This part turns on a robot's base and carries the shoulder. Datum: vertical axis J1 and the base's foot; x toward the shoulder.

- J1 reducer, from below: face z 255, spigot 270 mm, twelve M12 on 306 mm.
- J1 motor, upright: face z 352, axis 130 mm from J1 at 150°.
- Shoulder axis J2 along y, at x 150, z 680. Reducer face y −28, spigot 240 mm, twelve M16 on 175 mm, entered from +y. Motor face y +10.
- Both motors: pilot 114.3 mm, four M12 on 200 mm.
- Cables rise along J1 and leave through the side at y −156, where a housing is screwed on. The leads to both motors leave on the other side, at y +74, through a 50 mm rubber entry at x 105, z 415.
- J2 peak 7,800 N m. In a crash, bumpers strike with 160 kN at 180 mm from J2, at 160° and 212° from upright. A stop pin, reaching to z 272 at 190 mm radius, pushes with 133 kN.
- Splashing water; 400 a year.

Two drives at right angles, a cable way and the end stops have to be held stiffly together. One ductile iron sand casting does that. A weldment would need many curved plates and long seams round the drives.

A round table, 458 mm across, takes the J1 reducer. Above it a box with walls of about 12 to 15 mm carries the shoulder and leaves room inside for the cables. At the rear a corner of the box is left open, so that the J1 motor can be lowered onto its own pad.

The shoulder is a drum of 306 mm. Reducer and motor bolt to opposite sides of one web, 38 mm thick between their faces, so their pilots sit back to back on one axis.

The crash forces go straight into cast features: a dog 42 mm wide round J2, and a 24 mm rib across a ring pocket under the table. The stop pin's tip runs in that pocket. An M16 thread at the top takes a hoist ring.

The model, in CadQuery:

```python
"""Turret."""

import math
import cadquery as cq

def polar(radius, angle, centre=(0, 0)):
    return (centre[0] + radius * math.cos(math.radians(angle)), centre[1] + radius * math.sin(math.radians(angle)))


def circle(pcd, count, first=0, centre=(0, 0)):
    """A bolt circle."""
    return [polar(pcd / 2, first + k * 360 / count, centre) for k in range(count)]


class Screws:
    def __init__(self, side, level, spots, m, length):
        self.side, self.level, self.spots, self.m, self.length = side, level, spots, m, length


class Cut:
    def __init__(self, kind, side, level, spots, d, depth, ring=False):  # ring: a seat with a recess for an O-ring round its mouth
        self.kind, self.side, self.level, self.spots = kind, side, level, spots
        self.d, self.depth, self.ring = d, depth, ring


class Gear:
    def __init__(self, module, teeth):
        self.module, self.teeth = module, teeth


class Seal:
    def __init__(self, shaft, d, width):
        self.shaft, self.d, self.width = shaft, d, width


class Motor:
    def __init__(self, size, flange_t, pilot_d, pilot_h, pcd):
        self.size, self.flange_t, self.pilot_d, self.pilot_h, self.pcd = size, flange_t, pilot_d, pilot_h, pcd


class Reducer:
    def __init__(self, out_d, case_d, case_to, flange_to):
        self.out_d, self.case_d, self.case_to, self.flange_to = out_d, case_d, case_to, flange_to


PITCH = {3: 0.5, 4: 0.7, 5: 0.8, 6: 1, 8: 1.25, 10: 1.5, 12: 1.75, 14: 1, 16: 2}  # ISO 261 coarse; M14 is fine
CLEAR = {3: 3.4, 4: 4.5, 5: 5.5, 6: 6.6, 8: 9, 10: 11, 12: 13.5, 16: 18}  # ISO 273 medium, but for M16, which has 17.5 there
SINK = {3: 6.5, 4: 8, 5: 9.5, 6: 11, 8: 14.5, 10: 17.5, 12: 20, 16: 26}  # counterbores for ISO 4762
LEAD_IN = 0.8
FACE_RING = (1.5, 1.15, 2)  # between two faces: cord, depth and width of its recess
PLUG_M, PLUG_L, PLUG_HEAD = 8, 8, (14, 4)  # grease plugs
ZERO_HOLE = (4, 6)  # reamed, a pair across each axis, which the mastering gauge's two pins enter
DRAFT, CAST_EDGE = 1.2, 3
J2_AT = (150, 680)  # out from J1, above the base face
CENTRE = [(0, 0)]
MOTOR_1 = Motor(176, 18, 114.3, 4, 200)  # 4.5 kW
MOTOR_2 = Motor(200, 20, 114.3, 4, 200)  # 5 kW
REDUCER_1 = Reducer(250, 270, 87, 77)  # hollow cycloidal, 200C class
REDUCER_2 = Reducer(240, 276, 122, 92)  # cycloidal, 320E class; its case turns
WHEEL_1, PINION_1 = Gear(2, 100), Gear(2, 30)
SEAL_1 = Seal(70, 90, 10)
SEAL_2 = Seal(55, 72, 8)


def centres(wheel, pinion):
    return wheel.module * (wheel.teeth + pinion.teeth) / 2


TIE_BAR_D, TONGUE_D, TONGUE_L = 12, 10, 28  # cast bridges, each with a tongue that the harness is strapped to
TABLE_Z, TABLE_R = 255, 229
TABLE = [(0, TABLE_Z), (TABLE_R - 1.5, TABLE_Z), (TABLE_R, 295), (TABLE_R - 1.5, 340, 10), (140, 346), (0, 352)]
TABLE_POCKET = [(174, TABLE_Z - 5), (218, TABLE_Z - 5), (214, 326, 8), (176, 326, 8)]
GEAR_ROOF = 318
CLAMP_HOLES, CLAMP_D = [polar(195, angle) for angle in (70, 105, 190)], 8  # hold the casting on the mill; they lead only into the open pocket under the table
BODY_Y = (-156, 55)
BODY_SIDE = [(-209, 325, 10), (181, 325), (181, 380, 22), (85, 487, 80), (-90, 487, 250), (-209, 458, 50)]
BODY_BAND = [(100, 325), (184, 325), (184, 381, 25), (100, 474.5)], 16  # rim along the cable housing's joint, and its width
TUNNEL_SIDE = [(-194, 358, 8), (166, 358, 8), (166, 375, 10), (78, 472, 66), (-88, 472, 235), (-194, 446, 35)]
BODY_BACK, MOTOR_BAY, TURRET_WALL = -52, 38, 12  # the bay that the J1 motor stands in
SHOULDER_R, SHOULDER_Y, SHOULDER_SLANT = 153, (-33, 74), 10  # its far face leans in above the axis
UPRIGHT_SIDE = [(15, 320), (214, 320), (214, 415, 110), (291, 626), (150, 700), (15, 615)]
UPRIGHT_ROOM = [(30, 358, 8), (199, 358, 8), (199, 418, 100), (240, 530, 8), (150, 512, 150), (30, 560, 8)]
RIDGE_R, RIDGE_SPAN, RIDGE_Y = 181, 31, -30
UPRIGHT_EDGE, TURRET_BLEND = 6, 5
RIDGE_FLAT_AT, RIDGE_FLAT_Y = (J2_AT[0] + 72, J2_AT[1] + 121), 16  # a flat that is milled in front of the ridge: its inner corner, and its end
LIFT_AT, LIFT_BOSS, LIFT_Y = (J2_AT[0] - 12, J2_AT[1] + RIDGE_R - 23.5), 44, 42
MOTOR_1_ANGLE, MOTOR_1_Z = 150, 352
MOTOR_1_AT = polar(centres(WHEEL_1, PINION_1), MOTOR_1_ANGLE)
MOTOR_1_SCREWS = Screws("+z", MOTOR_1_Z + MOTOR_1.flange_t, circle(MOTOR_1.pcd, 4, MOTOR_1_ANGLE + 45, MOTOR_1_AT), 12, 35)
J1_CASE_SCREWS = Screws("-z", TABLE_Z - 42, circle(306, 12, 15), 12, 60)
J2_OUT, MOTOR_2_Y, MOTOR_2_BAY = -28, 10, 134
J2_OUT_SCREWS = Screws("+y", MOTOR_2_Y - 17, circle(175, 12, 0, J2_AT), 16, 45)
MOTOR_2_SCREWS = Screws("+y", MOTOR_2_Y + MOTOR_2.flange_t, circle(MOTOR_2.pcd, 4, 45, J2_AT), 12, 40)
OUTLET_AT, OUTLET_D = (105, 415), 50  # the four conduits to the J1 and J2 motors
CABLE_WINDOW = [(-135, 384, 14), (100, 384, 14), (100, 430, 14), (-135, 430, 14)]
TURRET_BAR = cq.Plane((-18, -85, 420), (0, -1, 0), (0, 0, 1))
HOUSING_SCREWS = Screws("-y", BODY_Y[0] - 8, [(34, 372), (78, 372), (2, 442), (84, 442)], 6, 16)
HOUSING_TIES = Screws("+y", BODY_BACK - 2, [(-168, 385), (-168, 430)], 6, 110)
STOP_PIVOT = (-190, 0, 126)
STOP_RIB = 24
DOG_ANGLES, DOG_R, DOG_W, DOG_Y = (160, 212), 180, 42, -90


def point(side, level, spot=(0, 0)):
    """The point at that level along the side's axis; spot holds its other two coordinates."""
    axis = "xyz".index(side[1])
    return cq.Vector(*spot[:axis], level, *spot[axis:])


def facing(side, level=0, spot=(0, 0)):
    """The plane through that point that looks toward side."""
    return cq.Plane(point(side, level, spot), (0, 1, 0) if side[1] == "x" else (1, 0, 0), point(side, int(side[0] + "1")))


def outline(points, plane="XY"):
    """A closed wire through the points; a third number rounds that corner."""
    corners = []
    for before, here, after in zip(points[-1:] + points[:-1], points, points[1:] + points[:1]):
        p = cq.Vector(*here[:2])
        if len(here) == 2:
            corners.append([p])
            continue
        a, b = (cq.Vector(*before[:2]) - p).normalized(), (cq.Vector(*after[:2]) - p).normalized()
        half = math.acos(a.dot(b)) / 2
        run = here[2] / math.tan(half)
        corners.append([p + a * run, p + (a + b).normalized() * (here[2] / math.sin(half) - here[2]), p + b * run])
    last = corners[0][-1]
    wire = cq.Workplane(plane).moveTo(last.x, last.y)
    for corner in corners[1:] + corners[:1]:
        if (corner[0] - last).Length > 1e-6:
            wire = wire.lineTo(corner[0].x, corner[0].y)
        if len(corner) == 3:
            wire = wire.threePointArc((corner[1].x, corner[1].y), (corner[2].x, corner[2].y))
        last = corner[-1]
    return wire.close()


def oblong(size, radius, centre=(0, 0)):
    return [(centre[0] + a * size[0] / 2, centre[1] + b * size[1] / 2, radius) for a, b in ((-1, -1), (1, -1), (1, 1), (-1, 1))]


def turn(profile, plane=cq.Plane.XY()):
    """Revolves (radius, level) points about the plane's normal."""
    return outline(profile, cq.Plane(plane.origin, plane.xDir, plane.yDir * -1)).revolve(360, (0, 0), (0, 1))


def drafted(points, *lengths):
    """Extrudes an outline on the parting plane, with draft, along and against its normal."""
    body = cq.Workplane("XZ")
    for length in lengths:
        body = body.union(outline(points, "XZ").extrude(length, taper=DRAFT))
    return body


def tie_bridge(plane, reach):
    """A bridge and its tongue, to be left standing in a room."""
    bar = cq.Workplane(plane).workplane(offset=-reach).circle(TIE_BAR_D / 2).extrude(2 * reach)
    tongue = cq.Workplane(cq.Plane(plane.origin, plane.zDir, plane.xDir)).circle(TONGUE_D / 2).extrude(TONGUE_L)
    return bar.union(tongue)


def cutter(cut):
    """The (radius, level) profile of a machined feature."""
    r, depth = cut.d / 2, cut.depth
    if cut.kind == "tap":
        core, floor = r - PITCH[cut.d] / 2, -depth - 2 * PITCH[cut.d]
        return [(0, 0), (r, 0), (r, -depth), (core, -depth), (core, floor), (0, floor)]
    if cut.ring:
        _, sunk, wide = FACE_RING
        return [(0, 0), (r + wide, 0), (r + wide, -sunk), (r + LEAD_IN, -sunk), (r, -sunk - LEAD_IN), (r, -depth), (0, -depth)]
    if cut.kind == "seat":
        return [(0, 0), (r + LEAD_IN, 0), (r, -LEAD_IN), (r, -depth), (0, -depth)]
    if cut.kind == "pin":
        return [(0, 0), (r, 0), (r, -depth), (0, -depth - 0.57 * r)]
    return [(0, 0), (r, 0), (r, depth), (0, depth)] if cut.kind == "sink" else [(0, 0), (r, 0), (r, -depth), (0, -depth)]


def machine(body, cuts):
    """Takes the listed features off the body."""
    for cut in cuts:
        tool = turn(cutter(cut)).val()
        places = [cq.Location(facing(cut.side, cut.level, spot)) for spot in cut.spots]
        body = body.cut(cq.Workplane().newObject([tool.moved(place) for place in places]))
    return body


def passes(screws, thickness, sunk=0):
    """Clearance holes for a set of screws, counterbored or spot-faced by sunk."""
    holes = [Cut("drill", screws.side, screws.level, screws.spots, CLEAR[screws.m], thickness)]
    return [Cut("sink", screws.side, screws.level, screws.spots, SINK[screws.m], sunk)] * bool(sunk) + holes


def takes(screws, level, depth=None):
    """Tapped holes from the face at level, over 1.5 pitches deeper than the screws reach."""
    depth = depth or math.ceil(screws.length - abs(screws.level - level) + 1.6 * PITCH[screws.m])
    return [Cut("tap", screws.side, level, screws.spots, screws.m, depth)]


def plug_hole(side, level, spots, depth, sunk=4):
    deep = depth > 2 * PLUG_L
    return [Cut("sink", side, level, spots, PLUG_HEAD[0] + 2, sunk), *[Cut("drill", side, level, spots, 6.8, depth)] * deep, Cut("tap", side, level, spots, PLUG_M, PLUG_L + 3 if deep else depth)]


def lifting_thread(side, level, spot, m):
    """For a swivel hoist ring"""
    return Cut("tap", side, level, [spot], m, 1.5 * m)


def zero_hole(side, level, spot):
    return Cut("pin", side, level, [spot], *ZERO_HOLE)


def motor_bay(inset):
    """The corner of the turret that is left open for the J1 motor."""
    back, reach = BODY_BACK - inset, MOTOR_BAY - inset
    cos, sin = polar(1, MOTOR_1_ANGLE)
    return outline([(-300, back), ((reach - sin * back) / cos, back, 4 + inset), ((reach - sin * 150) / cos, 150), (-300, 150)], facing("+z", 300)).extrude(250)


def motor_1_pad():
    plane = cq.Plane((*MOTOR_1_AT, 330), (*polar(1, MOTOR_1_ANGLE), 0), (0, 0, 1))
    return outline(oblong((MOTOR_1.size - 2,) * 2, 24), plane).extrude(MOTOR_1_Z - 330)


def shoulder_ridge():
    """The ridge on the shoulder, which runs out into the lifting boss."""
    side = [polar(140, 90 - RIDGE_SPAN - 6, J2_AT), (*polar(RIDGE_R, 90 - RIDGE_SPAN, J2_AT), 8), (*polar(RIDGE_R + 5, 76, J2_AT), 120)]
    plan = [(130, RIDGE_Y), (130, 4), (LIFT_BOSS / 2 + 1, 4, 18), (LIFT_BOSS / 2, LIFT_Y + 6, 14)]
    ridge = drafted(side + [(2 * J2_AT[0] - p[0], *p[1:]) for p in side[::-1]], -RIDGE_Y, -LIFT_Y - 10)
    ridge = ridge.intersect(outline([(LIFT_AT[0] + way * x, *rest) for way in (1, -1) for x, *rest in plan[::way]], facing("+z", J2_AT[1])).extrude(RIDGE_R + 10))
    return ridge.faces("<Y").edges().filter(lambda e: e.Center().z > side[0][1] + 1).fillet(CAST_EDGE)


def dog_outline():
    """A sector of a ring round J2."""
    first, last = (90 - angle for angle in DOG_ANGLES)
    inner, outer = ([polar(r, first, J2_AT), (*polar(r / math.cos(math.radians(last - first) / 2), (first + last) / 2, J2_AT), r - 25), polar(r, last, J2_AT)] for r in (DOG_R - DOG_W / 2, DOG_R + DOG_W / 2))
    return inner + outer[::-1]


def turret_skin():
    near, far = SHOULDER_Y
    slope = math.tan(math.radians(DRAFT))
    upright = drafted(UPRIGHT_SIDE, -near, -far)
    upright = upright.faces("<Y").edges().filter(lambda e: UPRIGHT_SIDE[0][1] + 10 < e.Center().z < UPRIGHT_SIDE[-1][1]).fillet(UPRIGHT_EDGE)

    band = drafted(BODY_BAND[0], -BODY_Y[0])
    band = band.cut(cq.Workplane("XZ").rect(2000, 2000).extrude(-BODY_Y[0] - BODY_BAND[1]))
    band = band.faces(">Y").edges().filter(lambda e: e.Center().x > BODY_BAND[0][0][0] + 10 and e.Center().z > BODY_BAND[0][0][1] + 10).fillet(2)

    turret = drafted(BODY_SIDE, -BODY_Y[0], -BODY_Y[1]).cut(motor_bay(0))
    turret = turret.union(turn(TABLE, cq.Plane((0, 0, 0), (*polar(1, 100), 0), (0, 0, 1)))).union(upright)

    def is_root(edge):
        """Where the upright's near face and its front rise from the body and the table."""
        x, y, z = edge.Center().toTuple()
        return (abs(y - near) < 0.1 and x < 200 and z < 488) or (x > 205 and near < y < far - 1 and z < 350)

    front = BODY_SIDE[1][0]
    roots = turret.edges().filter(is_root).vals()
    foot = turret.edges(cq.selectors.NearestToPointSelector((front, 2 * near, TABLE[3][1]))).vals()
    turret = turret.newObject(roots + foot).fillet(TURRET_BLEND)

    shoulder = [(0, near), (SHOULDER_R + near * slope, near, UPRIGHT_EDGE), (SHOULDER_R, 0), (SHOULDER_R - far * slope, far), (0, far)]
    turret = (
        turret.union(band)
        .union(motor_1_pad())
        .union(drafted(dog_outline(), -DOG_Y))
        .union(turn(shoulder, cq.Plane(point("+y", 0, J2_AT), (0, 0, -1), (0, 1, 0))))
        .union(shoulder_ridge())
    )
    crown = polar(RIDGE_R + 10, 90 + SHOULDER_SLANT, (far, J2_AT[1]))
    slant = outline([polar(20, SHOULDER_SLANT - 90, (far, J2_AT[1])), crown, (far + 20, crown[1])], "YZ").extrude(400, both=True)
    bay = [(0, MOTOR_2_Y), (MOTOR_2_BAY - 3, MOTOR_2_Y), (MOTOR_2_BAY - 3, MOTOR_2_Y + 3), (MOTOR_2_BAY, MOTOR_2_Y + 6), (MOTOR_2_BAY + 3, far + 1), (0, far + 1)]
    return turret.cut(slant).cut(turn(bay, facing("+y", 0, J2_AT)))


LOCK_WASHER = (4.3, 8, 1)  # DIN 6798 A, its teeth bite through the paint
EARTH_SCREW = Screws("+z", LOCK_WASHER[2], CENTRE, 4, 6)
TURRET_EARTH = Cut("tap", "-y", BODY_BACK - TURRET_WALL, [(-110, 407)], EARTH_SCREW.m, 7)
J1_INLET = plug_hole("+z", 344, [(58, 106)], 344 - GEAR_ROOF, 6)
RIDGE_FLAT = oblong((40, 70), 7.5, (RIDGE_FLAT_AT[0] + 20, RIDGE_FLAT_AT[1] + 35))
TURRET_PINS = [zero_hole("+y", TABLE_R - 0.5, (0, 270)), zero_hole("-x", J2_AT[0] - SHOULDER_R, (-15, J2_AT[1]))]
TURRET_CUTS = [
    Cut("seat", "-z", TABLE_Z, CENTRE, REDUCER_1.case_d, REDUCER_1.case_to - REDUCER_1.flange_to + 1),
    Cut("seat", "-z", GEAR_ROOF, CENTRE, SEAL_1.d, SEAL_1.width + 2),
    Cut("pocket", "-z", GEAR_ROOF + SEAL_1.width + 2, CENTRE, SEAL_1.shaft + 4, 7),
    *takes(J1_CASE_SCREWS, TABLE_Z), Cut("drill", "-z", TABLE_POCKET[-1][1], CLAMP_HOLES, CLAMP_D, 18),
    Cut("seat", "+z", MOTOR_1_Z, [MOTOR_1_AT], MOTOR_1.pilot_d, MOTOR_1.pilot_h + 1, ring=True),
    Cut("pocket", "+z", MOTOR_1_Z - MOTOR_1.pilot_h - 1, [MOTOR_1_AT], 68, 76),
    *takes(MOTOR_1_SCREWS, MOTOR_1_Z), *J1_INLET,
    Cut("seat", "-y", SHOULDER_Y[0], [J2_AT], REDUCER_2.out_d, J2_OUT - SHOULDER_Y[0]),
    Cut("seat", "-y", J2_OUT, [J2_AT], SEAL_2.d, SEAL_2.width + 2, ring=True),
    Cut("pocket", "-y", J2_OUT + SEAL_2.width + 2, [J2_AT], SEAL_2.shaft + 7, 34),
    *takes(HOUSING_SCREWS, BODY_Y[0], TURRET_WALL), Cut("drill", "-y", BODY_Y[0], HOUSING_TIES.spots, CLEAR[HOUSING_TIES.m], TURRET_WALL),
    Cut("seat", "+y", MOTOR_2_Y, [J2_AT], MOTOR_2.pilot_d, MOTOR_2.pilot_h + 1, ring=True),
    *passes(J2_OUT_SCREWS, J2_OUT_SCREWS.level - J2_OUT, MOTOR_2_Y - J2_OUT_SCREWS.level), *takes(MOTOR_2_SCREWS, MOTOR_2_Y),
    *passes(HOUSING_TIES, TURRET_WALL - 2, 2), Cut("pocket", "+y", SHOULDER_Y[1], [OUTLET_AT], OUTLET_D, TURRET_WALL + 3),
    Cut("sink", "+y", LIFT_Y, [LIFT_AT], 36, 8), lifting_thread("+y", LIFT_Y, LIFT_AT, 16),
]


def turret_room():
    gear_room = REDUCER_1.case_d / 2 - 4
    return (
        outline(TUNNEL_SIDE, facing("-y", BODY_Y[1] - TURRET_WALL)).extrude(BODY_Y[1] - BODY_Y[0] - 2 * TURRET_WALL)
        .cut(motor_bay(TURRET_WALL))
        .union(outline(UPRIGHT_ROOM, facing("-y", SHOULDER_Y[1] - TURRET_WALL - 2)).extrude(SHOULDER_Y[1] - SHOULDER_Y[0] - 2 * TURRET_WALL - 4))
        .union(outline(CABLE_WINDOW, facing("-y", BODY_Y[0] + TURRET_WALL + 1)).extrude(TURRET_WALL + 6))
        .cut(tie_bridge(TURRET_BAR, 65))
        .union(turn([(0, TABLE_Z - 5), (gear_room, TABLE_Z - 5), (gear_room, GEAR_ROOF, 4), (24, GEAR_ROOF), (24, 362), (0, 362)]))
        .union(turn(TABLE_POCKET))
        .cut(outline(oblong((64, STOP_RIB), 1, (-STOP_PIVOT[0], 0)), facing("+z", TABLE_Z - 5)).extrude(80))
    )


turret = turret_skin().cut(turret_room())
turret = turret.cut(outline(RIDGE_FLAT, facing("-y", RIDGE_FLAT_Y)).extrude(RIDGE_FLAT_Y - SHOULDER_Y[0]))
turret = machine(turret, [*TURRET_CUTS, *TURRET_PINS, TURRET_EARTH])

result = turret
```
